A standard servo stands on end in a model tractor and steers its front wheels. This piece ties it to the frame. Datum: top of the frame's base, on the centreline, in the plane where the back of the servo's ears lies; x rearward, z up; mm.

- Servo: case 40 × 20, ears 2.5 thick and 19 wide, reaching 7 past each end; holes 48 × 10. Shaft forward at z 40, 10 below the case's upper end. It goes in from the front. Its lead leaves the lower end through a grommet 5 wide, standing out 2.
- Base: x -8 to 25, 44 wide; walls rise behind it. M3 threads at (-4, ±15) and (21, ±18); pegs 3 in diameter and 2 high at (12, ±18).
- Battery leads need the middle 28 free behind x = 8.
- Stall torque 1.9 N m; up to 140 N sideways from the steering rods, about 22 above the base.
- Yearly need: 30.

The servo's stall load goes sideways into an upright plate, so the plate needs thickness and a broad foot. I print it solid in PETG, standing on its feet; a support carries the roof of the window.

The plate is 7 mm thick: a 9.5 mm tapping screw reaches 7 mm past the servo's 2.5 mm ears. The window is 20.4 × 40.4 mm, with a notch 3.5 mm deep at its lower edge that lets the grommet and lead through.

The servo's lower ear reaches down to z 3, below the top of the 4 mm feet, so the front feet leave a 20.4 mm gap for it. Behind the plate, two rails leave the middle 28 mm to the battery leads. Gussets 3 mm thick tie plate and rails together.

A round hole and a slot fit the two pegs and set the position. The four screw holes can then be a loose 3.6 mm.

The model, in CadQuery:

```python
"""Servo bracket."""

import cadquery as cq

PEG_D, PEG_H, PEG_FLOAT = 3, 2, 0.8  # locating pegs; the second of a pair floats in a slot
M3_COARSE = 3.6
PILOT_D = 2.3  # for 2.9 tapping screws
PLAY = 0.2  # beside a printed piece that moves or is pushed in
LEAD_IN = 0.4

FRONT_R = 59  # over the lugs
BALL_RISE = 12  # the horn's balls: close to the pivot, so that rocking hardly steers, and clear of the swinging motors
SERVO_L = 40
SERVO_W = 20
SERVO_AXIS = 10
SERVO_HOLES = (48, 10)
HORN_HOLES = (18, 24)
BELLY = 29
TUB_L = 86
TUB_W = 44
BASE_END, BASE_T = -119, 20
LEAD_ROOM_W = 28
AXLE_Z = FRONT_R - BELLY
BRACKET_X, BRACKET_T, BRACKET_W, BRACKET_H, GUSSET_T, GUSSET_END, RAIL_H = -111, 7, 38, 59, 3, 17.5, 4
BRACKET_SPOTS, BRACKET_PEG_X = ((-4, 15), (21, 18)), 12
LEAD_NOTCH = (7, 4, 3.5)  # lets the servo's grommet and lead pass: widths at the mouth and the root, depth
STEER_SERVO_Z = AXLE_Z + BALL_RISE + HORN_HOLES[0] - BASE_T  # the horn hangs down


def both(half):
    return (-half, half)


def block(x, y, z):
    """A block between limits."""
    return cq.Workplane("XY", origin=(x[0], y[0], z[0])).box(x[1] - x[0], y[1] - y[0], z[1] - z[0], centered=False)


half, window, foot = BRACKET_W / 2, SERVO_W / 2 + PLAY, BASE_END - BRACKET_X
low, (mouth, root, depth) = STEER_SERVO_Z + SERVO_AXIS - SERVO_L - PLAY, LEAD_NOTCH
high = low + SERVO_L + 2 * PLAY

# Feet ahead of the plate, rails behind it
bracket = (
    block((foot, -TUB_L - BRACKET_X - PLAY), both(TUB_W / 2), (0, RAIL_H))
    .edges("|Z and <X")
    .fillet(4)
    .cut(block((foot, 0), both(window), (0, RAIL_H)))
    .cut(block((BRACKET_T, -TUB_L - BRACKET_X), both(LEAD_ROOM_W / 2), (0, RAIL_H)))
    .union(block((0, BRACKET_T), both(half), (0, BRACKET_H)))
)

gusset = (
    cq.Workplane("XZ", origin=(0, half, 0))
    .polyline([(BRACKET_T, RAIL_H), (GUSSET_END, RAIL_H), (GUSSET_END, BRACKET_H / 3), (BRACKET_T, BRACKET_H)])
    .close()
    .extrude(GUSSET_T)
)
bracket = bracket.union(gusset).union(gusset.mirror("XZ"))

# Servo window, with a lead-in at the front
bracket = (
    bracket.cut(block((0, BRACKET_T), both(window), (low, high)))
    .edges(cq.selectors.BoxSelector((-0.1, -window - 0.1, low - 0.1), (0.1, window + 0.1, high + 0.1)))
    .chamfer(LEAD_IN)
)
notch = [(-mouth / 2, low), (mouth / 2, low), (root / 2, low - depth), (-root / 2, low - depth)]
bracket = bracket.cut(cq.Workplane("YZ").polyline(notch).close().extrude(BRACKET_T))

# Servo screws
servo_plane = cq.Plane(origin=(0, 0, STEER_SERVO_Z), xDir=(0, 0, -1), normal=(-1, 0, 0))
bracket = (
    bracket.copyWorkplane(cq.Workplane(servo_plane))
    .center(SERVO_L / 2 - SERVO_AXIS, 0)
    .rarray(*SERVO_HOLES, 2, 2)
    .hole(PILOT_D, BRACKET_T)
)

# Bracket screws
bracket = (
    bracket.copyWorkplane(cq.Workplane("XY", origin=(0, 0, RAIL_H)))
    .pushPoints([(x, s * y) for x, y in BRACKET_SPOTS for s in (-1, 1)])
    .hole(M3_COARSE, RAIL_H)
)

# A round hole for the first peg, and for the second a slot that points at it
peg_y = (TUB_W + LEAD_ROOM_W) / 4
peg_hole, peg_depth = PEG_D + PLAY, PEG_H + LEAD_IN
peg_mouth = peg_hole + 2 * LEAD_IN
bracket = (
    bracket.copyWorkplane(cq.Workplane("YX"))
    .pushPoints([(-peg_y, BRACKET_PEG_X)])
    .cskHole(peg_hole, peg_mouth, 90, depth=peg_depth)
)
slot_plane = cq.Workplane("XY", origin=(BRACKET_PEG_X, peg_y, 0))
slot = slot_plane.slot2D(PEG_FLOAT + peg_hole, peg_hole, 90).extrude(peg_depth)
slot_mouth = (
    slot_plane.slot2D(PEG_FLOAT + peg_mouth, peg_mouth, 90)
    .workplane(offset=LEAD_IN)
    .slot2D(PEG_FLOAT + peg_hole, peg_hole, 90)
    .loft(ruled=True)
)
bracket = bracket.cut(slot).cut(slot_mouth)

result = bracket
```
